Rotor shaft of a servo motor; z runs rearward from the flange face.

- Output: 24 k6, 45 mm long, ahead of z = 0; key 8 x 7 x 32; M8 centre hole
- Lip seal for 28 mm, z = 2.5 to 9.5
- Front bearing, fixed: bore 30, z = 14 to 30, with a snap ring (groove 29.2 x 1.6) ahead of it
- Rear bearing: bore 25, z = 284 to 299, with a circlip (groove 23.9 x 1.3) behind it
- Magnets: glued on, inner radius 33 mm, z = 50 to 249.5; they need steel behind them
- Brass balancing discs, bore 40 H7, 6 mm thick, shrunk on at both ends of the magnets; rotor up to 155 °C
- Encoder: 1:10 taper, 14 mm at z = 310, 12 long, M5 screw
- 70 N m peak, 730 N across the output's middle, 3,500 rpm
- 3,000 a year

I make shaft and magnet core in one piece of C45. That saves a joint that would have to carry 70 N m, and every seat is ground on the same centres. It is turned, the keyway is milled, and the seats and seal track are hardened and ground.

The output is the weak section: 70 N m on 24 mm gives 26 N/mm² of shear, 29 through the keyway, and 730 N at 22.5 mm adds 12 N/mm² of bending. Both are low for C45.

The diameters step up from each end to the core, so everything slides on from its own side. The front bearing stops on a 37 mm shoulder, the rear one on 32 mm. The core is 65.9 mm, which leaves 0.05 mm a side for glue.

Each disc has its own 8 mm seat of 40.09 mm and stops on the core's face. The short seat spares the hot disc a long tight slide; the 0.09 mm keeps it gripping at 155 °C, when brass has outgrown steel by 0.05. Both centre holes have 60° mouths, for grinding.

CAD program (CadQuery, mm):

```python
"""Shaft."""

import math
import cadquery as cq

BEARING_FIT = 0.01  # k5 journals
BALANCER_FIT = 0.09  # the brass discs slide on at 200 C, and still grip with the rotor at 155 C
PUSH_FIT = 0.03  # off the key's width, for the P9 keyway
LEAD_IN = 0.5
PITCH = {2.5: 0.45, 3: 0.5, 4: 0.7, 5: 0.8, 6: 1, 8: 1.25}
STACK_AT, SHEETS, SHEET_T = 50, 570, 0.35  # the stator's stack of sheets; the shaft's core is as long
STACK_L = SHEETS * SHEET_T  # the stack is measured under pressure and made up to this length, within a sheet
STACK_END_AT = STACK_AT + STACK_L
CORE_OD, CORE_PLAY = 66, 0.1  # off the core, for the magnets' glue
BALANCER_T = 6
BALANCER_BORE = 40
END_D, END_L, END_THREAD = 24, 45, 19
KEY_W, KEY_H, KEY_L, KEY_DEPTH, KEY_AT = 8, 7, 32, 4, -25.5
SEAL_D = 28
FRONT_BORE = 30
FRONT_W = 16
FRONT_AT = 14
REAR_BORE = 25
REAR_W = 15
REAR_AT = 284
FRONT_END_AT = FRONT_AT + FRONT_W
JOURNAL_AT, FRONT_SHOULDER_D, REAR_SHOULDER_D = 10, 37, 32
FRONT_CLIP = dict(groove=29.2, t=1.5, back=2.35, gap=5)  # SW 30 has no lugs: spread it is 34.7 across, and passes the front shield's 39 bore behind the seal
REAR_CLIP = dict(groove=23.9, t=1.2, lug=4.4, back=3, hole=2, gap=4.2)  # DIN 471 25 x 1.2
CLIP_PLAY, SEAT_OVER = 0.1, 2
NECK_D, NECK_AT = 18, 302.5
TAPER_D, TAPER_AT, TAPER_L, TAPER_THREAD = 14, 310, 12, 13  # 1:10
TAPER_TIP_D, SHAFT_END_AT = TAPER_D - TAPER_L / 10, TAPER_AT + TAPER_L
CENTRE_MOUTH = 1.25  # times the thread's diameter


def turned(corners):
    """A solid turned about the z axis from a closed section through corners (radius, z)."""
    return cq.Workplane("XZ").polyline(corners).close().revolve(360, (0, 0), (0, 1))


def drilled(d, depth):
    """Section of a hole that goes down from z = 0 and ends in the drill's point."""
    return [(d / 2, -depth), (0, -depth - 0.3 * d), (0, 0)]


def drill_depth(d, thread):
    return thread + 2 * PITCH[d]


def tapped_hole(d, thread):
    """A blind tapped hole that goes down from z = 0, with a centre at its mouth."""
    core = d - PITCH[d]
    mouth = CENTRE_MOUTH * d / 2
    centre_depth = (mouth - d / 2) * math.sqrt(3)  # 60 degree centre
    return turned([(mouth, 0), (d / 2, -centre_depth), (d / 2, -thread), (core / 2, -thread), *drilled(core, drill_depth(d, thread))])


SHAFT_STEPS = [(END_D + BEARING_FIT, 0), (SEAL_D, JOURNAL_AT), (FRONT_BORE + BEARING_FIT, FRONT_END_AT), (FRONT_SHOULDER_D, STACK_AT - BALANCER_T - SEAT_OVER),
               (BALANCER_BORE + BALANCER_FIT, STACK_AT), (CORE_OD - CORE_PLAY, STACK_END_AT), (BALANCER_BORE + BALANCER_FIT, STACK_END_AT + BALANCER_T + SEAT_OVER),
               (REAR_SHOULDER_D, REAR_AT), (REAR_BORE + BEARING_FIT, NECK_AT), (NECK_D, TAPER_AT)]
CLIP_GROOVES = [(FRONT_CLIP["groove"], FRONT_AT - FRONT_CLIP["t"] - CLIP_PLAY, FRONT_AT),
                (REAR_CLIP["groove"], REAR_AT + REAR_W, REAR_AT + REAR_W + REAR_CLIP["t"] + CLIP_PLAY)]
END_CHAMFER = 1


def shaft_profile():
    """The shaft's outside, with a lead-in at each step."""
    r = SHAFT_STEPS[0][0] / 2
    corners = [(r - END_CHAMFER, -END_L), (r, END_CHAMFER - END_L)]
    for (d, z), (following, _) in zip(SHAFT_STEPS, SHAFT_STEPS[1:] + [(TAPER_D, 0)]):
        a, b = d / 2, following / 2
        if b < a:
            corners += [(a, z - LEAD_IN), (a - LEAD_IN, z), (b, z)]
        elif b - a < 3 * LEAD_IN:
            corners += [(a, z), (b, z + LEAD_IN)]
        else:
            corners += [(a, z), (b - LEAD_IN, z), (b, z + LEAD_IN)]
    return corners + [(TAPER_TIP_D / 2, SHAFT_END_AT)]


front_hole = tapped_hole(8, END_THREAD).rotate((0, 0, 0), (1, 0, 0), 180).translate((0, 0, -END_L))
rear_hole = tapped_hole(5, TAPER_THREAD).translate((0, 0, SHAFT_END_AT))

shaft = turned([(0, -END_L), *shaft_profile(), (0, SHAFT_END_AT)])
for d, start, end in CLIP_GROOVES:
    groove = cq.Workplane("XY", origin=(0, 0, start)).circle(FRONT_SHOULDER_D / 2).circle(d / 2).extrude(end - start)
    shaft = shaft.cut(groove)
shaft = shaft.cut(front_hole).cut(rear_hole)

keyway = (
    cq.Workplane("ZX", origin=(0, END_D / 2 - KEY_DEPTH, KEY_AT))
    .slot2D(KEY_L, KEY_W - PUSH_FIT)
    .extrude(KEY_H)
)
shaft = shaft.cut(keyway)

result = shaft
```
